Two cross-members carry the freezer of an ice cream kiosk, one under its front and one under its back. I want one part for both places, so 240 a year.

Each is welded between frame members of 30 x 30 mm steel tube that stand 677 mm apart. Measured from its middle, the freezer's plate is screwed on top at -155 and +65 mm, and a drip pan hangs underneath at -289 and +214 mm. On the front one, a bracket for the cup magazine is also screwed to the front face at +100 and +300 mm, at mid-height. All screws are M5 and go in from outside; nobody can reach behind.

The harder-worked member carries 440 N at rest. Allow three times that for thresholds, shared equally by the two top screws. It's damp in there.

The rail continues the frame's own section: S235 square tube 30 x 30 x 2, sawn to 677 mm, drilled, then powder coated with the welded frame.

With 660 N at each top screw, the right-hand support takes 572 N. The moment at the right-hand screw is 572 N x 0.2735 m = 156 N m. Through the hole there the section modulus is about 1,600 mm³, so the stress is about 100 MPa against a yield of 235 MPa.

A 2 mm wall would give an M5 screw only two and a half threads. So each fixing point is a 7 mm hole for a rivet nut, which is set from outside. Each hole goes through one wall only, leaving the opposite wall whole.

All six holes are in every rail. The rear one leaves its two front holes empty, which costs less than keeping two parts apart.

CAD program (FreeCAD, mm):

```python
"""Freezer rail."""

import FreeCAD as App
import Part
from FreeCAD import Vector
from math import cos, radians, sin

UP = Vector(0, 0, 1)
DOWN = Vector(0, 0, -1)
FRONT = Vector(0, -1, 0)


def polar(centre, radius, angle):
    return (centre[0] + radius * cos(radians(angle)), centre[1] + radius * sin(radians(angle)))


CABINET_W = 740
PANEL_T, TUBE, TUBE_WALL, TUBE_R = 1.5, 30, 2, 3
FRAME_X = CABINET_W / 2 - PANEL_T
CROSS_L = 2 * (FRAME_X - TUBE)
RIVET_NUT_D = 7
PIVOT = (-102, -280)
REACH = 220
AT_NOZZLE = 75
AXIS_X = polar(PIVOT, REACH, AT_NOZZLE)[0]
PLATE_SCREW_X = 110
PAN_X = (-275, 200)
PAN_SCREW_X = (PAN_X[0] - 14, PAN_X[1] + 14)
CUP_DECK_SCREW_X = (100, 300)


def bore(shape, way, points, d, depth):
    """Holes of that depth into the face that looks that way."""
    return shape.cut([Part.makeCylinder(d / 2, depth, Vector(*p), way * -1) for p in points])


def rounded_bar(size, r, xs):
    """A square bar between two values of x, its long edges rounded."""
    length = xs[1] - xs[0]
    bar = Part.makeBox(length, size, size, Vector(xs[0], -size / 2, -size / 2))
    return bar.makeFillet(r, [e for e in bar.Edges if abs(e.Length - length) < 1e-6])


def box_section(size, wall, r, xs):
    return rounded_bar(size, r, xs).cut(rounded_bar(size - 2 * wall, r - wall, xs))


part = box_section(TUBE, TUBE_WALL, TUBE_R, (-CROSS_L / 2, CROSS_L / 2))
part = bore(part, UP, [(AXIS_X + s * PLATE_SCREW_X, 0, TUBE / 2) for s in (-1, 1)], RIVET_NUT_D, TUBE_WALL)
part = bore(part, FRONT, [(x, -TUBE / 2, 0) for x in CUP_DECK_SCREW_X], RIVET_NUT_D, TUBE_WALL)
part = bore(part, DOWN, [(x, 0, -TUBE / 2) for x in PAN_SCREW_X], RIVET_NUT_D, TUBE_WALL)

result = part.removeSplitter()
Part.show(result)
```
